- Top cover of a 67 mm camera drone. It carries the tilting camera and keeps rain off the boards.
- Datum: hub flange and body axis; x points forward.
- Hub: spigot 62.6 across and 3 high, notched 4.4 wide at the back. M3 screws come up at radius 26, at 0 and ±90°, through a tray whose top is at 2.
- Boards reach height 25.9.
- Camera: tilt axis at x = 18, height 45.5; 21 wide; 15 mm lens reaching 14.6 from the axis; swings 20° down to 60° up. It turns in 5.5 mm bushes with 9.5 flanges.
- Servo bracket: two 2.2 mm screws from below at x = -4 and -16, y = 16.6, height 40.7. Its 30 mm wide wall stands behind the camera at x = 4.1, with notches for the pushrod (3.7 × 7.2) and the camera's lead (2 × 4.5).
- Upright 4 × 22 aerial at y = 25, from height 30; 2.4 and 5.8 GHz must pass.
- Water may leave through the tray at radius 27.2, -17°.
- Height limit 80; 250 a year.

Radio has to pass and the inside is crowded, so the cover is sintered PA12. It lets both bands through, and walls, pillars and a drain pipe can grow inside without a mould. The shell is 2 mm thick and 71 mm high, with a round top.

The window is a 19 × 40 mm slot aimed 31° up, within the camera's swing. It has no pane. Instead, two side walls and a floor at height 27.2 form a pocket round the camera, just above the boards, and the servo bracket's wall closes its back but for the two notches. A kerb holds water in the pocket until it runs down a 3.2 mm drain and out through the tray.

The bracket goes in from below, so its wall stands 0.3 mm behind the kerb. Unsealed, this gap lets water that runs down the wall miss the pocket and drip onto the boards. Once the bracket is screwed in, a bead of neutral silicone therefore fills the gap from below, along all 30 mm and 3 mm up at both ends, which is 1 mm above the kerb. It also fills the lower 2.5 mm of the lead's notch, which is open at the wall's lower edge; the lead keeps the 2 mm above and can slide as the camera tilts. To take the bracket out, the bead must be cut, and then laid anew. Spray can still pass the notches and the gaps at the wall's sides, so the top board's designer is asked for a conformal coating, about 0.05 mm thick, with the sockets and barometer masked.

Flat bosses stand 11.55 mm from the middle, which leaves 0.3 mm between each bush flange and the camera's cradle. The bush holes are 5.8 mm, for adhesive. Three bosses take threaded inserts, tied to the wall above the spigot. A 4 mm key lets the dome go on one way only.

The part in FreeCAD (millimetres):

```python
"""Dome. Its origin is the centre of its round top's sphere, on the body axis and 37.5 above the hub flange.

Names that end in _Z are heights above the ground; the hub flange is at DOME_Z.
"""

import math
import FreeCAD as App
import Part
from FreeCAD import Vector

HEIGHT = 270
BODY_R = 33.5
DOME_Z = 199
CROWN_Z = HEIGHT - BODY_R
SEAM = 0.3
SPIGOT_H = 3
RECESS_R = 30
KEY_W = 4.4  # notch that clocks the dome
DOME_SCREW_R, DOME_SCREW_A = 26, (-90, 0, 90)  # from the camera's heading; the servo goes in at the back
TRAY_T = 2
TRAY_TOP_Z = DOME_Z + TRAY_T
ANTENNA_Y, ANTENNA_Z, ANTENNA_D, ANTENNA_L = 25, 229, 4, 22  # a half wave at 5.8 GHz
DOME_WALL = 2
WINDOW_L, WINDOW_W, WINDOW_RISE = 40, 19, 31
DOME_BLEND = 0.6  # round the window and the pivot holes
PIVOT_X, PIVOT_Z = 18, 244.5
PIVOT_HOLE = 5.8  # 5.5 and a bond line for the bush in a sintered hole
DOME_BOSS_D, DOME_BOSS_H, INSERT_D, INSERT_L = 7.4, 8.5, 4, 5
HOOD_X = 4.4
HOOD_Y = 15
HOOD_Z = 226.2
HOOD_T = 1
DRAIN_R, DRAIN_A, DRAIN_D, DRAIN_BORE = 27.2, -17, 5, 3.2  # from the pocket's floor down through the tray
CAMERA_W = 19
CRADLE_T = 1
CRADLE_Y = CAMERA_W / 2 + CRADLE_T
BUSH_FLANGE = 9.5
BUSH_T = 0.75
BUSH_Y = CRADLE_Y + 0.3 + BUSH_T
ROD_Y = -(CRADLE_Y - CRADLE_T / 2)
SERVO_X = -6
HORN_MID = 10.4
SERVO_Y = ROD_Y + HORN_MID
MOUNT_H = 13.6
MOUNT_FOOT = 2
PILLARS, PILLAR_D = [(2, 16.2), (-10, 16.2)], 6  # from the servo's axis and ears
TAPPING_L = 9.5
PILOT_D = 1.7
PILLAR_Z = PIVOT_Z - MOUNT_H / 2 + MOUNT_FOOT
ORIGIN, Y_AXIS, Z_AXIS = Vector(0, 0, 0), Vector(0, 1, 0), Vector(0, 0, 1)
DOWN = Vector(0, 0, -1)


def polar(radius, angle):
    return radius * math.cos(math.radians(angle)), radius * math.sin(math.radians(angle))


def on_outside(edge):
    first, last = edge.FirstParameter, edge.LastParameter
    points = [edge.valueAt(p) for p in (first, (first + last) / 2, last)]
    return all(p.Length > BODY_R - 0.01 and p.x > 1 and p.z > floor / 2 for p in points)


inner, middle, rim, floor = BODY_R - DOME_WALL, BODY_R - DOME_WALL / 2, DOME_Z - CROWN_Z, HOOD_Z - CROWN_Z

# what stands inside, cut back to the middle of the wall
inside = []
for side in (-1, 1):
    inside.append(Part.makeCylinder(BUSH_FLANGE / 2, BODY_R, Vector(PIVOT_X, side * BUSH_Y, PIVOT_Z - CROWN_Z), Vector(0, side, 0)))
    inside.append(Part.makeBox(BODY_R, HOOD_T, 2 * BODY_R, Vector(HOOD_X, side * (HOOD_Y - HOOD_T / 2) - HOOD_T / 2, floor)))
for x, y in PILLARS:
    base = Vector(SERVO_X + x, SERVO_Y + y, PILLAR_Z - CROWN_Z)
    pilot = Part.makeCylinder(PILOT_D / 2, TAPPING_L - MOUNT_FOOT + 1, base)
    inside.append(Part.makeCylinder(PILLAR_D / 2, BODY_R, base).cut(pilot))
base = Vector(0, ANTENNA_Y, 2)
antenna = Part.makeCylinder(ANTENNA_D / 2 + 0.1, ANTENNA_Z + ANTENNA_L - CROWN_Z - 2, base)
inside.append(Part.makeCylinder(ANTENNA_D / 2 + 1.4, BODY_R, base).cut(antenna))
core = Part.makeCylinder(middle, -rim, Vector(0, 0, rim)).fuse(Part.makeSphere(middle, ORIGIN, Z_AXIS, 0, 90, 360))
inside = inside[0].multiFuse(inside[1:]).common(core)

# the shell
points = [(inner, 0), (inner, rim + 0.5), (inner + 0.5, rim), (BODY_R - SEAM, rim), (BODY_R, rim + SEAM), (BODY_R, 0)]
c45 = math.sqrt(0.5)
profile = Part.makePolygon([Vector(x, 0, z) for x, z in points]).Edges + [
    Part.Arc(Vector(BODY_R, 0, 0), Vector(BODY_R * c45, 0, BODY_R * c45), Vector(0, 0, BODY_R)).toShape(),
    Part.LineSegment(Vector(0, 0, BODY_R), Vector(0, 0, inner)).toShape(),
    Part.Arc(Vector(0, 0, inner), Vector(inner * c45, 0, inner * c45), Vector(inner, 0, 0)).toShape(),
]
shell = Part.Face(Part.Wire(profile)).revolve(ORIGIN, Z_AXIS, 360)
dome = shell.fuse(inside.Solids).removeSplitter()

# window and pivot holes, blended into the outside
end, half = WINDOW_L / 2, WINDOW_W / 2
mid = end - half
slot = Part.Wire([
    Part.LineSegment(Vector(-mid, -half, 0), Vector(mid, -half, 0)).toShape(),
    Part.Arc(Vector(mid, -half, 0), Vector(end, 0, 0), Vector(mid, half, 0)).toShape(),
    Part.LineSegment(Vector(mid, half, 0), Vector(-mid, half, 0)).toShape(),
    Part.Arc(Vector(-mid, half, 0), Vector(-end, 0, 0), Vector(-mid, -half, 0)).toShape(),
])
window = Part.Face(slot).extrude(Vector(0, 0, BODY_R + 1))
window.rotate(ORIGIN, Y_AXIS, 90 - WINDOW_RISE)
dome = dome.cut(window)
dome = dome.cut(Part.makeCylinder(PIVOT_HOLE / 2, 2 * BODY_R + 2, Vector(PIVOT_X, -BODY_R - 1, PIVOT_Z - CROWN_Z), Y_AXIS))
dome = dome.removeSplitter()
dome = dome.makeFillet(DOME_BLEND, [e for e in dome.Edges if not e.Degenerated and on_outside(e)])

# the pocket's floor, with a kerb at the back and the drain at the front; silicone seals the kerb to the servo bracket's wall
corner = Vector(HOOD_X, -HOOD_Y, floor)
pocket = Part.makeCylinder(middle, HOOD_T, Vector(0, 0, floor)).common(Part.makeBox(BODY_R, 2 * HOOD_Y, HOOD_T, corner))
kerb = Part.makeBox(HOOD_T, 2 * HOOD_Y, 2 * HOOD_T, corner)
top = Vector(*polar(DRAIN_R, DRAIN_A), floor + HOOD_T)
drain = Part.makeCylinder(DRAIN_D / 2, floor + HOOD_T - rim + 1, top, DOWN)
dome = dome.fuse(pocket).fuse(kerb).fuse(drain).removeSplitter()
dome = dome.cut(Part.makeCylinder(DRAIN_BORE / 2, BODY_R, top, DOWN))

# three bosses for inserts, each tied to the wall above the hub's spigot, and the key
base = Vector(DOME_SCREW_R, 0, TRAY_TOP_Z - CROWN_Z)
tie_h = DOME_BOSS_H + TRAY_T - SPIGOT_H - 0.3
tie = Part.makeBox(inner + 0.5 - DOME_SCREW_R, DOME_BOSS_D - 2, tie_h, base + Vector(0, 1 - DOME_BOSS_D / 2, DOME_BOSS_H - tie_h))
boss = Part.makeCylinder(DOME_BOSS_D / 2, DOME_BOSS_H, base).fuse(tie)
boss = boss.cut(Part.makeCylinder(INSERT_D / 2, INSERT_L + 2, base))
for angle in DOME_SCREW_A:
    dome = dome.fuse(boss.rotated(ORIGIN, Z_AXIS, angle))
key = Part.makeBox(inner + 0.2 - RECESS_R, KEY_W - 0.4, 6, Vector(-inner - 0.5, -(KEY_W - 0.4) / 2, rim + 0.6))
dome = dome.fuse(key).removeSplitter()

result = dome
Part.show(result)
```
